Each hull of our model catamaran needs a cross frame just behind its forward beam; 80 a year in all. Heights count from the beam's axis.

A 14 mm sleeve crosses the hull there and the frame's forward face is glued along it. Inside, the hull runs from +14.9 at the deck seam to -90.2 at the keel. It is 80 wide near the deck and 78 at -43, and below that a round bilge runs to the keel. Allow 0.2 for adhesive. Joining strips 16 wide and 1 thick lie inside both seams. Against each side lies a reinforcing pad, 3 thick, from +8.8 to -15.2. An equipment tray, 3 thick with its top at -16, comes from behind and ends in a tab 18 wide.

Lifting the boat by one hull puts 51 N on each end of the sleeve. Bilge water must be able to run aft.

A flat frame with this many notches is a laser job, in 3 mm plywood, to be sealed because it will get damp. No tool is needed, and the outline follows the hull's inside less the adhesive.

Notches 16.2 wide clear the joining strips, so the frame backs both seams. Above -15.3 its shoulders are cut back by 3.1 to clear the side pads. The tray's tab goes through a slot of 18.2 x 3.2.

I keep the frame solid above -28, apart from that slot, so that the sleeve has a glue line across the full width between the pads. Below, a rounded window about 56 x 50 saves weight and leaves a rim of some 10 mm along the hull's sides and keel. At the keel a half-round limber hole of 4 radius lets the water pass aft, with nearly 7 mm of wood left between it and the window.

The part in build123d (millimetres):

```python
"""Fore hull frame, drawn lying flat: y is the height from the beam's axis, and z runs aft from the face that is glued to the sleeve."""

import math
from build123d import *

PLY = 3
GLUE = 0.1  # glue line
HULL_LENGTH = 1000
SHELL = 1.1
BOND = 0.2
LINING = SHELL + BOND
STRIP_WIDTH, STRIP = 16, 1  # joining strips, lapped over the seams from inside
BUMPER = 4
DECK_EDGE = 5
DRAFT = 4  # deck and keel fall away from the seam, so that the shell lifts off the plug that it shrinks onto
FLARE = 1  # the sides lean out toward the deck
BILGE_FULLNESS = 0.65
STERN_X = 935  # the deck turns down to the transom
HULL_ROWS = [  # x, half width, deck, keel, height of the round bilge
    (BUMPER, 15, 1, -51, 17),
    (110, 26, 6, -66, 28),
    (250, 36, 11, -81, 42),
    (380, 41, 16, -91, 48),
    (540, 43, 16, -95, 50),
    (660, 43, 16, -94, 50),
    (780, 43, 16, -85, 46),
    (STERN_X, 40, 14, -62, 32),
    (950, 39, 11, -59, 29),
    (970, 38, -2, -55, 23),
    (HULL_LENGTH, 36, -24, -50, 15),
]
TRAY_TOP = -16
FRAME_WEB, FRAME_WINDOW_TOP, LIMBER = 13, -28, 8
BEAM_X = (380, 850)
SEAT_D = 14
DOUBLER, DOUBLER_TOP = 24, 8.8
TRAY = (BEAM_X[0] + (SEAT_D + GLUE) / 2 + PLY, BEAM_X[1] - (SEAT_D + GLUE) / 2 - PLY)  # between the frames that lie on the sleeves
PLATE_TAB = 18


def polar(length, degrees):
    return Vector(length * math.cos(math.radians(degrees)), length * math.sin(math.radians(degrees)))


def hull_row(x):
    """Half width, deck, keel and bilge at x, on fair curves that never overshoot the rows."""
    pairs = list(zip(HULL_ROWS, HULL_ROWS[1:]))
    rates = [[(v - u) / (b[0] - a[0]) for u, v in zip(a, b)] for a, b in pairs]
    slopes = [rates[0], *([2 * p * q / (p + q) if p * q > 0 else 0 for p, q in zip(a, b)] for a, b in zip(rates, rates[1:])), rates[-1]]
    k = sum(row[0] < x for row in HULL_ROWS[1:-1])
    a, b = pairs[k]
    step = b[0] - a[0]
    t = (x - a[0]) / step
    if not 0 <= t <= 1:
        end, slope = (a, slopes[0]) if t < 0 else (b, slopes[-1])
        return [v + s * (x - end[0]) for v, s in zip(end, slope)][1:]
    return [(1 + 2 * t) * (1 - t) ** 2 * u + t * t * (3 - 2 * t) * v + step * t * (1 - t) * ((1 - t) * p - t * q)
            for u, v, p, q in zip(a, b, slopes[k], slopes[k + 1])][1:]


def hull_half(x, z):
    """Half width of the skin on the hull's side."""
    half, deck = hull_row(x)[:2]
    return half - math.tan(math.radians(FLARE)) * (deck - half * math.tan(math.radians(DRAFT)) - DECK_EDGE - z)


def hull_line(x, side, inset=0.0):
    """Half of the section at x, from the deck's seam round to the keel, inset from the skin."""
    row = hull_row(x)
    sink = [inset * math.hypot(1, b - a) for a, b in zip(hull_row(x - 0.5), hull_row(x + 0.5))]
    half, deck, keel, turn = row[0] - sink[0], row[1] - sink[1], row[2] + sink[2], row[2] + row[3]
    edge, fall = DECK_EDGE - inset, math.tan(math.radians(DRAFT))
    centre = Vector(half - edge, deck - fall * (half - edge) - edge * math.hypot(1, fall))
    corner = [(side * p.X, p.Y) for p in (centre + polar(edge, a) for a in (90 - DRAFT, 45, -FLARE))]
    bilge, waist = turn + BILGE_FULLNESS * (keel - turn), hull_half(x, turn) - sink[0]
    with BuildLine(Plane.XY) as line:
        Line((0, deck), corner[0])
        ThreePointArc(*corner)
        Line(corner[2], (side * waist, turn))
        Bezier((side * waist, turn), (side * (hull_half(x, bilge) - sink[0]), bilge),
               (side * waist * BILGE_FULLNESS, keel + fall * waist * BILGE_FULLNESS), (0, keel))
    return Wire(line.edges())


def hull_section(x, inset):
    return Face(Wire([*hull_line(x, 1, inset).edges(), *hull_line(x, -1, inset).edges()]))


x = TRAY[0] - PLY

half, _, keel, _ = hull_row(x)
section, inside_strips = hull_section(x, LINING), hull_section(x, LINING + STRIP + GLUE)
shoulder = [(hull_half(x, z) - LINING - PLY - GLUE, z) for z in (DOUBLER_TOP - DOUBLER - GLUE, DOUBLER)]
window = FRAME_WINDOW_TOP - keel - FRAME_WEB
with BuildSketch() as notches:
    Rectangle(STRIP_WIDTH + 2 * GLUE, -3 * keel)
    add(inside_strips, mode=Mode.SUBTRACT)
    Polygon(*shoulder, *[(2 * half, z) for _, z in shoulder[::-1]], align=None)  # for the doublers
    mirror(about=Plane.YZ)
with BuildPart() as frame:
    with BuildSketch():
        add(section)
        add(notches.sketch, mode=Mode.SUBTRACT)
        with Locations((0, TRAY_TOP - PLY / 2)):
            Rectangle(PLATE_TAB + 2 * GLUE, PLY + 2 * GLUE, mode=Mode.SUBTRACT)
        with Locations((0, FRAME_WINDOW_TOP - window / 2)):
            SlotOverall(2 * (half - FRAME_WEB), window, mode=Mode.SUBTRACT)
        with Locations((0, keel + LINING + STRIP)):  # lets the bilge run aft to the drain
            Circle(LIMBER / 2, mode=Mode.SUBTRACT)
    extrude(amount=PLY)

result = frame.part
```
